Design a servo motor's rear housing, for bearing and power connector. Distances run back from the frame joint; angles (anticlockwise) and sides are as seen from it.

1. Frame: 90 mm round, with two rails on each of four sides, 20.3 to 27.7 off the middle and 45.5 from the axis; spigot 85 mm, 2 long; O-ring 85 × 1; four M4 × 35 screws from behind on a 95 circle, from 60° every 90°, entering the frame by 10.5.
2. Bearing 35 × 11, from 17 to 28, located both ways: 315 N radial, 335 N rearward.
3. A wiring ring, 78.6 outside and 43.4 inside, lies from 11.1 to 12.7. Its plug reaches 18.3.
4. Encoder plate: 36 H7 bore, joint at 30, M3 screws 29 either side of the axis. Its O-ring, 77 × 1.5, lies in the plate and seals on this joint. The encoder's hub, 20 across, and its shim, 21, turn with the shaft in the rear wall. Four M3 cover screws: 93 circle, from 30° every 90°.
5. Power connector: seat 51.8 above the axis, centred at 15.5; base 30 × 20; gasket 1.5 thick; M3 screws 7.2 right at 8.5 and 7.2 left at 22.5; four leads. Plug's hood: four M3 at 32.5 × 21.5.
6. An earth screw inside; IP67; 20,000 a year.

Die casting in A380 suits this shape, with its boss, pad and many screw points. A slide cores the way for the leads, and seats and joints are machined afterwards.

The bearing sits in a boss that stands forward from the rear wall, braced by six ribs. The boss is 41.4 across at its mouth, 1 mm inside the wiring ring all round, so the leads stay on one side. Thrust goes to a shoulder at 28. A circlip in a 37 mm groove holds the bearing the other way, with about 2.3 of wall left outside the groove.

A turned nose, 2 long, centres the encoder plate. The bearing's seat is held true to the joint's bore within 0.03, and the nose within 0.04.

The pad is 27 long and 39.2 wide at its front, less a little draft, which is enough for the hood's screws. A gland 1.2 deep lets a 1.5 gasket seal while the connector rests on metal. Pockets thin the pad beside the screws. The earth boss is faced bright, since paint would insulate it.

The part in build123d (millimetres):

```python
"""Rear bracket. The motor's axis is z and points forward, with y toward the power connector; the frame joint lies at z = -73."""

import functools
import math
from build123d import *

REAR_JOINT = -73
PLATE_JOINT = -103
STOCK = 0.5  # on each machined face
DRAFT, CORE_DRAFT = 1, 2
RIB_T, FLUTE_R = 2.4, 41.7
TAP_CORE, TIE_CORE = (2.5, 7.5), 4.3  # cored leads for the drills
LEAD = 0.4  # lead-in chamfers
SPIGOT_PLAY = 0.03
REGISTER_D = 85
REGISTER_DEPTH = 2.2
FRAME_GLAND = (1.4, 0.78)
BODY_R = 45
RAIL_IN, RAIL_OUT, RAIL_TOP, RAIL_FOOT = 20.3, 27.7, 45.5, 28
TIE_CIRCLE = 95
TIE_ANGLE = 60
BAND_END, BAND_EDGE, REAR_PARTING = -77.8, 16.7, -75
BOSS_END = -96.3
TAIL_R, EAR_TOP, EAR_IN, EAR_OUT, EAR_CORNER = 42, 44, 12, 27.3, 3.7
EAR_CIRCLE = 93
EAR_ANGLE = 30
EAR_POCKET, EAR_POCKET_R, EAR_POCKET_ANGLE = (4.8, 16), 47, 29.5  # cores out each ear of the bracket
REAR_FLUTES = (19, 35), (64, 125), (199, 215), (289, 305)  # angles between which ears and pad are hollow
PAD_W, PAD_L, PAD_TOP, PAD_Z, PAD_CORNER = 39.2, 27, 51.8, -88.5, 0.8
HOOD_PITCH, HOOD_SINK = (32.5, 21.5), 4  # M3, for the hood of the power plug
PAD_TAP, PAD_DRILL = 7, 8.5
LEAD_WAY, PAD_POCKET, PAD_GLAND = (26.6, 6), (15, 3.6, 7.5), (29.8, 9.2)
REAR_ROOM_R, REAR_KNEE, REAR_WALL_Z, REAR_BOSS_R, REAR_BOSS_Z = 40.9, -86, -100, 20.7, -85
NOSE_D, NOSE_Z, NOSE_BORE = 36, -105, 23  # centres the rear plate
PLATE_SCREW_X, PLATE_BOSS_Z = 29, -96
EARTH_R, EARTH_ANGLE, EARTH_BOSS_D = 33, 72, 7.4  # the earth screw inside the bracket
REAR_BEARING = (15, 35, 11, 21.4)
REAR_BEARING_Z = -101  # rear face
REAR_BEARING_FRONT = REAR_BEARING_Z + REAR_BEARING[2]
CIRCLIP_GROOVE_D, CIRCLIP_GROOVE_W = 37, 1.6  # DIN 472 for a bore of 35: with the shoulder, it locates the rear bearing both ways
BEARING_PLAY = 0.02
GASKET_FITTED = 1.2
BASE_SCREW = (7.2, -7)
CLEARANCE = {2.5: 2.9, 3: 3.4, 4: 4.5}
TAP_DRILL = {2.5: 2.05, 3: 2.5, 4: 3.3, 5: 4.2}
LOW = (Align.CENTER, Align.CENTER, Align.MIN)
HIGH = (Align.CENTER, Align.CENTER, Align.MAX)


def polar(r, angle):
    return r * math.cos(math.radians(angle)), r * math.sin(math.radians(angle))


def lean(length, angle):
    return length * math.tan(math.radians(angle))


TIE_HOLES = [polar(TIE_CIRCLE / 2, TIE_ANGLE + 90 * k) for k in range(4)]
EAR_HOLES = [polar(EAR_CIRCLE / 2, EAR_ANGLE + 90 * k) for k in range(4)]
EAR_POCKETS = [polar(EAR_POCKET_R, EAR_POCKET_ANGLE + 90 * k) for k in range(4)]
PLATE_HOLES = [(-PLATE_SCREW_X, 0), (PLATE_SCREW_X, 0)]
EARTH_HOLE = polar(EARTH_R, EARTH_ANGLE)
BASE_HOLES = [BASE_SCREW, (-BASE_SCREW[0], -BASE_SCREW[1])]
HOOD_HOLES = [(i * HOOD_PITCH[0] / 2, j * HOOD_PITCH[1] / 2) for i, j in ((-1, -1), (1, -1), (1, 1), (-1, 1))]
PAD = Plane(origin=(0, PAD_TOP, PAD_Z), x_dir=(1, 0, 0), z_dir=(0, 1, 0))


def bore_mouth(d, z, way):
    """The chamfered mouth of a bore in a face at z; way is the direction into the metal."""
    return [(d / 2 + LEAD, z), (d / 2, z + way * LEAD)]


def register(d, z, way, gland):
    """An O-ring gland, then the counterbore that centres the next housing."""
    width, depth = gland
    floor = z + way * REGISTER_DEPTH
    return [(d / 2 + width, z), (d / 2 + width, z + way * depth), (d / 2 + 0.2, z + way * depth), (d / 2, z + way * (depth + 0.2)), (d / 2, floor)]


REAR_SEAT_D = REAR_BEARING[1] + BEARING_PLAY
REAR_REGISTER = register(REGISTER_D, REAR_JOINT, -1, FRAME_GLAND)
REAR_SEAT_PROFILE = [*bore_mouth(REAR_SEAT_D, REAR_BOSS_Z, -1), (REAR_SEAT_D / 2, REAR_BEARING_Z), (14.5, REAR_BEARING_Z), (14.5, REAR_BEARING_Z - 0.4),
                     (NOSE_BORE / 2, REAR_BEARING_Z - 0.4), (NOSE_BORE / 2, NOSE_Z - 1)]
NOSE_R = (NOSE_D - SPIGOT_PLAY) / 2
NOSE_PROFILE = [(NOSE_R - 0.3, NOSE_Z), (NOSE_R, NOSE_Z + 0.3), (NOSE_R, PLATE_JOINT)]


def outline(points):
    """A face through (x, y) points; a third number rounds that corner."""
    with BuildSketch() as sketch:
        with BuildLine():
            Polyline(*[p[:2] for p in points], close=True)
        make_face()
        for x, y, radius in (p for p in points if len(p) == 3):
            fillet(sketch.vertices().sort_by_distance((x, y, 0))[0], radius)
    face = sketch.face()
    return face if face.normal_at().Z > 0 else -face


def half_section(points):
    """The outline of (radius, z) points, ready to revolve about z."""
    return Plane.XZ * outline(points)


def bored(profile, way):
    """What a boring tool takes: all inside the profile, which it enters toward way."""
    (r, z), (_, floor) = profile[0], profile[-1]
    return half_section([(0, z - way), (r, z - way), *profile, (0, floor)])


def faced(profile, way):
    """What a turning tool takes: the stock ahead of the profile and all round it, entered toward way."""
    (_, z), (_, shoulder) = profile[0], profile[-1]
    return half_section([(0, z - 3 * way), (0, z), *profile, (70, shoulder), (70, z - 3 * way)])


def tapped_hole(size, tap, drill):
    """A blind tapped hole below z = 0: countersink, thread at its major diameter, core hole and drill point."""
    r, core = size / 2, TAP_DRILL[size] / 2
    with BuildPart() as hole:
        revolve(half_section([(0, 0), (r + 0.2, 0), (r, -0.2), (r, -tap), (core, -tap), (core, -drill), (0, -drill - lean(core, 20))]), Axis.Z)
    return hole.part


def core_pin(diameter, depth, draft=2.5):
    """A cored hole below z = 0."""
    with BuildPart() as pin:
        Cone(diameter / 2 - lean(depth, draft), diameter / 2, depth, align=HIGH)
    return pin.part


def from_behind(z):
    """A plane at z that looks rearward, with y still up."""
    return Plane(origin=(0, 0, z), x_dir=(-1, 0, 0), z_dir=(0, 0, -1))


def holes_from_behind(points, z):
    return [from_behind(z).location * Pos(-x, y) for x, y in points]


def eared_section(radius, top, side, corner, inset=0):
    """The round of the rear housings with its four ears, blended into it; inset gives the drafted end."""
    radius, top, outer, inner = radius - inset, top - inset, side - inset, EAR_IN + inset
    foot = inner - lean(top - RAIL_FOOT, 25)
    with BuildSketch() as sketch:
        with Locations(Rot(0, 0, EAR_ANGLE)):
            Circle(radius)
        with PolarLocations(0, 4):
            add(outline([(-outer, RAIL_FOOT), (-foot, RAIL_FOOT), (-inner, top, min(corner, 1.5)), (-outer, top, corner)]))
        fillet([v for v in sketch.vertices() if abs(math.hypot(v.X, v.Y) - radius) < 1e-4], min(corner, 2))
    return sketch.face()


def gusset(inner, outer, floor, inner_top, outer_top):
    """A drafted rib along x that is blended into the floor and falls from inner_top to outer_top."""
    root, up = RIB_T / 2, math.copysign(1, inner_top - floor)
    with BuildPart() as rib:
        for x, top in ((inner, inner_top), (outer, outer_top)):
            side = [(root + 1.2, floor - up / 2), (root + 1.2, floor), (root, floor, 0.8), (root - lean(abs(top - floor), CORE_DRAFT), top, 0.5)]
            with BuildSketch(Plane.YZ.offset(x)):
                add(outline(side + [(-p[0], *p[1:]) for p in side[::-1]]))
        loft(ruled=True)
    return rib.part


def boss(diameter, height):
    """A drafted post that is blended into the floor at z = 0; a negative height hangs it."""
    root = diameter / 2 + lean(abs(height), 1.8)
    with BuildPart() as post:
        revolve(half_section([(0, -height / 20), (root + 1.2, -height / 20), (root + 1.2, 0), (root, 0, 0.8), (diameter / 2, height), (0, height)]), Axis.Z)
    return post.part


def flute(start, end, width, mouth, floor):
    """A hollow in a bracket's inner wall between two angles, which thins what stands outside it."""
    with BuildPart() as hollow:
        with BuildSketch(Plane.XY.offset(mouth)) as section:
            with BuildLine():
                rim = CenterArc((0, 0), FLUTE_R, start, end - start)
                Polyline(rim @ 1, polar(FLUTE_R - width, end), polar(FLUTE_R - width, start), rim @ 0)
            make_face()
            fillet(section.vertices().sort_by_distance((0, 0, 0))[2:], 2)
        extrude(amount=floor - mouth, taper=DRAFT)
    return hollow.part


def cast_block(left, right, bottom, top, front, rear, corner, rounded):
    """A block for a receptacle, drafted toward the rear; so many of its upright edges are rounded, the rear ones first."""
    with BuildPart() as block:
        with BuildSketch(Plane.XY.offset(front)):
            add(outline([(left, bottom), (right, bottom), (right, top), (left, top)]))
        extrude(amount=rear - front, taper=0.8)
        fillet(block.edges().filter_by(Axis.Y).sort_by(Axis.Z)[:rounded], corner)
    return block.part


def cast_spigot(diameter, face, end):
    """A spigot as cast, with stock and draft, blended into its face."""
    r, into = diameter / 2 + STOCK, math.copysign(0.2, face - end)
    with BuildPart() as stub:
        revolve(half_section([(0, face + into), (r + 1.3, face + into), (r + 1.3, face), (r + 0.1, face, 0.8), (r - 0.1, end), (0, end)]), Axis.Z)
    return stub.part


def lead_way(above=2):
    """The cored opening through the power pad, from so far above it"""
    more = lean(above, CORE_DRAFT)
    with BuildPart() as way:
        with BuildSketch(PAD.offset(above)):
            RectangleRounded(LEAD_WAY[0] + 2 * more, LEAD_WAY[1] + 2 * more, 2.5 + more)
        extrude(amount=-above - 16, taper=CORE_DRAFT)
        with BuildSketch(PAD.offset(above)):  # pockets that thin the pad beside each screw
            with Locations(*[(-x / 2, y) for x, y in BASE_HOLES]):
                SlotOverall(PAD_POCKET[0] + 2 * more, PAD_POCKET[1] + 2 * more)
        extrude(amount=-above - PAD_POCKET[2], taper=CORE_DRAFT)
        with Locations(*[PAD.location * Pos(x, y, above) for x, y in BASE_HOLES + HOOD_HOLES]):  # leads for the tapped holes
            add(core_pin(TAP_CORE[0] + 2 * more, TAP_CORE[1] + above, CORE_DRAFT))
    return way.part


def rear_room():
    """The room for the coil ends, round the cored bearing boss"""
    front, step, seat = REAR_JOINT + STOCK, REAR_JOINT - REGISTER_DEPTH + STOCK, REAR_SEAT_D / 2
    with BuildPart() as room:
        revolve(half_section([
            (0, front), (REGISTER_D / 2 - 0.5, front), (REGISTER_D / 2 - 0.6, step), (REAR_ROOM_R, step), (REAR_ROOM_R - 0.5, REAR_KNEE), (REAR_ROOM_R - 2.4, REAR_WALL_Z, 1.5),
            (REAR_BOSS_R + 0.5, REAR_WALL_Z, 1.5), (REAR_BOSS_R, REAR_BOSS_Z), (seat - 0.3, REAR_BOSS_Z), (seat - 0.8, REAR_BEARING_Z + STOCK, 0.8),
            (NOSE_BORE / 2 - 0.4, REAR_BEARING_Z + STOCK), (NOSE_BORE / 2 - 0.6, NOSE_Z - STOCK), (0, NOSE_Z - STOCK)]), Axis.Z)
        for start, end in REAR_FLUTES:
            add(flute(start, end, 8, step, REAR_WALL_Z))
    return room.part


@functools.cache
def rear_bracket_casting():
    front, back = REAR_JOINT + STOCK, PLATE_JOINT - STOCK
    band = eared_section(BODY_R, RAIL_TOP, RAIL_OUT + 0.1, 0.8)
    with BuildPart() as casting:
        loft([Pos(0, 0, BAND_END) * band, Pos(0, 0, back) * eared_section(TAIL_R, EAR_TOP, EAR_OUT, EAR_CORNER)], ruled=True)
        with BuildSketch(Plane.XY.offset(BAND_END)):
            add(band)
            with PolarLocations(0, 4):
                add(outline([(-RAIL_IN, RAIL_FOOT), (BAND_EDGE, RAIL_FOOT), (BAND_EDGE, RAIL_TOP, 0.5), (-RAIL_IN, RAIL_TOP)]))
        extrude(amount=front - BAND_END)
        for reach in (front, BOSS_END):  # screw bosses, in line with the rails
            with BuildSketch(Plane.XY.offset(REAR_PARTING)):
                with PolarLocations(0, 4):
                    add(outline([(RAIL_IN - 0.1, RAIL_FOOT), (RAIL_OUT + 0.1, RAIL_FOOT), (RAIL_OUT + 0.1, RAIL_TOP + 0.1, 0.7), (RAIL_IN - 0.1, RAIL_TOP + 0.1, 0.7)]))
            extrude(amount=reach - REAR_PARTING, taper=0.7)
        add(cast_block(-PAD_W / 2, PAD_W / 2, 30, PAD_TOP + 0.8, REAR_PARTING, REAR_PARTING - PAD_L, PAD_CORNER, 4))  # power pad
        with BuildSketch(Plane.XY.offset(REAR_PARTING)):  # web between the pad and its neighbouring boss
            add(outline([(BAND_EDGE - 1, 32), (RAIL_IN + 2, 32), (RAIL_IN + 2, RAIL_TOP - 0.2), (BAND_EDGE - 1, RAIL_TOP - 0.2)]))
        extrude(amount=BOSS_END - REAR_PARTING, taper=0.7)
        add(cast_spigot(NOSE_D, back, NOSE_Z - STOCK))
        add(rear_room(), mode=Mode.SUBTRACT)
        with PolarLocations(0, 6, 30):
            add(gusset(REAR_BOSS_R - 1, FLUTE_R, REAR_WALL_Z, REAR_BEARING_FRONT - 2, PLATE_BOSS_Z))
        with Locations(*[(x, y, REAR_WALL_Z) for x, y in PLATE_HOLES]):
            add(boss(6.4, PLATE_BOSS_Z - REAR_WALL_Z))
        with Locations((*EARTH_HOLE, REAR_WALL_Z)):
            add(boss(EARTH_BOSS_D, PLATE_BOSS_Z + STOCK - REAR_WALL_Z))
        add(lead_way(), mode=Mode.SUBTRACT)
        with Locations(*[(x, y, front) for x, y in EAR_POCKETS]):
            add(core_pin(*EAR_POCKET), mode=Mode.SUBTRACT)
        with Locations(*holes_from_behind(EAR_HOLES, back)):
            add(core_pin(*TAP_CORE), mode=Mode.SUBTRACT)
        with Locations(*[(x, y, front) for x, y in TIE_HOLES], *holes_from_behind(TIE_HOLES, BOSS_END)):
            add(core_pin(TIE_CORE, (front - BOSS_END) / 2), mode=Mode.SUBTRACT)
    return casting.part


with BuildPart() as bracket:
    add(rear_bracket_casting())
    split(bisect_by=Plane.XY.offset(REAR_JOINT), keep=Keep.BOTTOM)
    revolve(bored(REAR_REGISTER, -1), Axis.Z, mode=Mode.SUBTRACT)
    revolve(bored(REAR_SEAT_PROFILE, -1), Axis.Z, mode=Mode.SUBTRACT)
    with Locations((0, 0, REAR_BEARING_FRONT)):
        Cylinder(CIRCLIP_GROOVE_D / 2, CIRCLIP_GROOVE_W, align=LOW, mode=Mode.SUBTRACT)
    revolve(faced(NOSE_PROFILE, 1), Axis.Z, mode=Mode.SUBTRACT)
    split(bisect_by=PAD, keep=Keep.BOTTOM)
    with BuildSketch(PAD):
        SlotOverall(*PAD_GLAND)
    extrude(amount=-GASKET_FITTED, mode=Mode.SUBTRACT)
    with Locations((*EARTH_HOLE, PLATE_BOSS_Z)):  # faced bright for the earth terminal
        Cylinder(EARTH_BOSS_D / 2 + 1, 1, align=LOW, mode=Mode.SUBTRACT)
    with Locations(*[(x, y, REAR_JOINT) for x, y in TIE_HOLES]):
        Hole(CLEARANCE[4] / 2, REAR_JOINT - BOSS_END + 1)
    with Locations(*holes_from_behind(EAR_HOLES, PLATE_JOINT)):
        add(tapped_hole(3, PAD_TAP, PAD_DRILL), mode=Mode.SUBTRACT)
    with Locations(*[(x, y, PLATE_JOINT) for x, y in (*PLATE_HOLES, EARTH_HOLE)]):
        Hole(3 / 2, 9)
    with Locations(*[PAD.location * Pos(x, y) for x, y in BASE_HOLES + HOOD_HOLES]):
        add(tapped_hole(3, PAD_TAP, PAD_DRILL), mode=Mode.SUBTRACT)
    with Locations(*[PAD.location * Pos(x, y) for x, y in HOOD_HOLES]):
        Cone(1, HOOD_SINK / 2, HOOD_SINK / 2 - 1, align=HIGH, mode=Mode.SUBTRACT)

result = bracket.part
```
